- Bearing and brake for the flip-up canopy of a small quadcopter. The canopy must stay at any angle; its weight makes up to 0.07 N m.
- Datum: hinge axis, x forward, y up. The pin is a 5 mm round spacer, 40 mm long, clamped between side plates 40 mm apart that turn with it. Their screws slip at about 1 N m.
- Behind x = -3.8 lie two 2 mm plates, with facing surfaces at y = -5 and -9. Centred at x = -8, the upper has a slot 32 x 2.5 mm and the lower one 28 x 2.5 mm, cut away over its middle 23 mm. The block is held here.
- A camera 22 mm wide swings beneath at full opening: its corner sweeps 10.3 mm round (-2.2, -16.1), never nearer than 8.1 mm to the axis.
- Forcing the canopy loads the pin with about 100 N.
- 300 a year.

One soft piece can be bearing, brake and fixing together, so I mould it in TPU. The bore is 4.8 mm and stretches over the 5 mm pin. Gripping the full length would about double the friction and halve the margin before the pin slips in its screws, so only a 10 mm land at each end touches; between them the bore is relieved to 5.1 mm. I estimate 0.25 N m, between the 0.07 needed and the 1 N m available. It needs a test.

The barrel is 39.6 mm long, with 0.7 mm chamfers that lead the side plates past its ends. A 4.3 mm tongue is squeezed into the 4 mm gap, and a rib 0.1 mm oversize fills each slot, so no screws are needed.

A bay 23 mm wide clears the camera's sweep by 0.3 mm. It takes the middle out of the lower rib and leaves its ends. A slide forms the bay, and the mould parts across the barrel. Under a forced load the block gives, which lets the canopy shift.

The model, in CadQuery:

```python
"""Hinge block."""

from math import acos, atan2, cos, degrees, hypot, radians, sin, tan

import cadquery as cq


def polar(centre, radius, angle):
    return (centre[0] + radius * cos(radians(angle)), centre[1] + radius * sin(radians(angle)))


ARM_T = 4
BASE_T = 2
EDGE_BREAK, LEAD_IN = 0.3, 0.4
DRAFT = 0.5  # faces that grip have none
PAD_H = 10
ARM_Z = PAD_H
LOWER_Z = ARM_Z - BASE_T
UPPER_Z = ARM_Z + ARM_T
DECK_Z = UPPER_Z + BASE_T
CAGE_W = 40  # between the side plates
SIDE_PLAY = 0.2
BASE_L = 82.4
NECK_W = CAGE_W - 2 * SIDE_PLAY
NECK_Y = 33.5
KEY_Y, KEY_SLOT_W = 37, 2.5
UPPER_KEY_L = 32
LOWER_KEY_L = 28
BAY_W = 23
SPACER_D = 5
SLEEVE_BORE = SPACER_D - 0.2  # TPU is stretched 4% over a spacer
HINGE_Y = 45
HINGE_RISE = 3  # of the bore above the upper plate
HINGE_Z = DECK_Z + HINGE_RISE
BLOCK_W = NECK_W
BARREL_R = 3.9  # in the middle; the draft takes 0.2 off at the ends
BARREL_LEAD = 0.7  # leads the side plates past the barrel's ends
HINGE_LAND, HINGE_RELIEF = 10, SPACER_D + 0.1
BELLY_FROM = -10  # where the belly leaves the barrel
HINGE_HEEL_R = 3
BLOCK_FACE = BASE_L / 2 - HINGE_Y  # stands against the ends of the base plates
TONGUE_SQUEEZE = 0.15  # by each base plate
TONGUE_TIP, TONGUE_TOP, TONGUE_UNDER = -10, UPPER_Z - HINGE_Z + TONGUE_SQUEEZE, ARM_Z - HINGE_Z - TONGUE_SQUEEZE
KEY_TIGHT = 0.1  # of a rib in its slot, both ways
BAY_PLAY = 0.3  # round the flight camera
PIVOT = (12, 11)  # of the flight camera
HEAD, HEAD_R = (-1, 8), 42.5
JAW_R = 8.5
JAW_AT = -10
JAW_SLOPE = 27
JAW = polar(HEAD, HEAD_R - JAW_R, JAW_AT)
JAW_HEEL = polar(JAW, JAW_R, -90 - JAW_SLOPE)
FPV_BOTTOM = 9.5
FPV_BACK = 4
PLATE_SHOULDER = (NECK_Y - SIDE_PLAY - HINGE_Y, LOWER_Z - HINGE_Z)
JAW_OFFSET = JAW_HEEL[0] * sin(radians(JAW_SLOPE)) + JAW_HEEL[1] * cos(radians(JAW_SLOPE))
FULL_OPEN = round(90 - JAW_SLOPE - degrees(acos(JAW_OFFSET / hypot(*PLATE_SHOULDER)) + atan2(PLATE_SHOULDER[1], PLATE_SHOULDER[0])), 1)


def barrel_block(heel, heel_r):
    """A barrel on a tongue that the base plates squeeze. Its belly sweeps from the barrel down to the heel."""
    root = BLOCK_FACE + 2 * BARREL_LEAD
    section = (
        cq.Workplane("XY")
        .moveTo(BLOCK_FACE, 0)
        .lineTo(BARREL_R, 0)
        .threePointArc(polar((0, 0), BARREL_R, BELLY_FROM / 2), polar((0, 0), BARREL_R, BELLY_FROM))
        .tangentArcPoint(heel, relative=False)
        .lineTo(BLOCK_FACE, heel[1])
        .close()
    )
    corner = section.vertices(cq.selectors.NearestToPointSelector((*heel, 0))).vals()
    belly = (
        cq.Workplane("XY")
        .add(section.val().fillet2D(heel_r, corner))
        .toPending()
        .extrude(BLOCK_W / 2, taper=DRAFT)
    )
    # the seam of the barrel lies inside the belly
    barrel = cq.Solid.makeCone(
        BARREL_R, BARREL_R - BLOCK_W / 2 * tan(radians(DRAFT)), BLOCK_W / 2
    ).rotate(cq.Vector(0, 0, 0), cq.Vector(0, 0, 1), -90)
    tongue = (
        cq.Workplane("XY", origin=(TONGUE_TIP, TONGUE_UNDER, 0))
        .box(root - TONGUE_TIP, TONGUE_TOP - TONGUE_UNDER, BLOCK_W / 2, centered=False)
        .edges("|Z and <X")
        .fillet(LEAD_IN)
    )
    block = (
        belly.union(cq.Workplane(obj=barrel))
        .faces(">Z")
        .edges()
        .chamfer(BARREL_LEAD)
        .union(tongue)
        .faces(">Z")
        .workplane(origin=(0, 0, 0))
        .cskHole(SLEEVE_BORE, SLEEVE_BORE + 2 * EDGE_BREAK, 90)
        .mirror("XY", union=True)
    )
    for length, side, end in ((UPPER_KEY_L, 1, ">Y"), (LOWER_KEY_L, -1, "<Y")):  # a rib fills the slot of each base plate
        plane = cq.Plane(
            origin=(KEY_Y - HINGE_Y, (TONGUE_TOP + TONGUE_UNDER) / 2, 0), xDir=(0, 0, 1), normal=(0, side, 0)
        )
        rib = (
            cq.Workplane(plane)
            .slot2D(length + KEY_TIGHT, KEY_SLOT_W + KEY_TIGHT)
            .extrude(ARM_T / 2 + BASE_T)
            .faces(end)
            .edges()
            .chamfer(EDGE_BREAK)
        )
        block = block.union(rib)
    return block


def camera_bay():
    """The room that the flight camera sweeps beside the hinge, at any tilt from level to 45 degrees upward."""
    corner = (PIVOT[0] - FPV_BACK, PIVOT[1] - FPV_BOTTOM)
    nearest, reach = hypot(*corner) - BAY_PLAY, hypot(FPV_BACK, FPV_BOTTOM) + BAY_PLAY
    pivot = polar((0, 0), hypot(*PIVOT), degrees(atan2(PIVOT[1], PIVOT[0])) - FULL_OPEN)
    return (
        cq.Workplane("XY")
        .pushPoints([pivot])
        .circle(reach)
        .extrude(BAY_W / 2, both=True)
        .cut(cq.Workplane("XY").circle(nearest).extrude(BAY_W / 2, both=True))
    )


relief = (
    cq.Workplane("XY")
    .cylinder(BLOCK_W - 2 * HINGE_LAND, HINGE_RELIEF / 2)
    .faces("|Z")
    .edges()
    .chamfer(EDGE_BREAK)
)

result = barrel_block((0, TONGUE_UNDER), HINGE_HEEL_R).cut(camera_bay()).cut(relief)
```
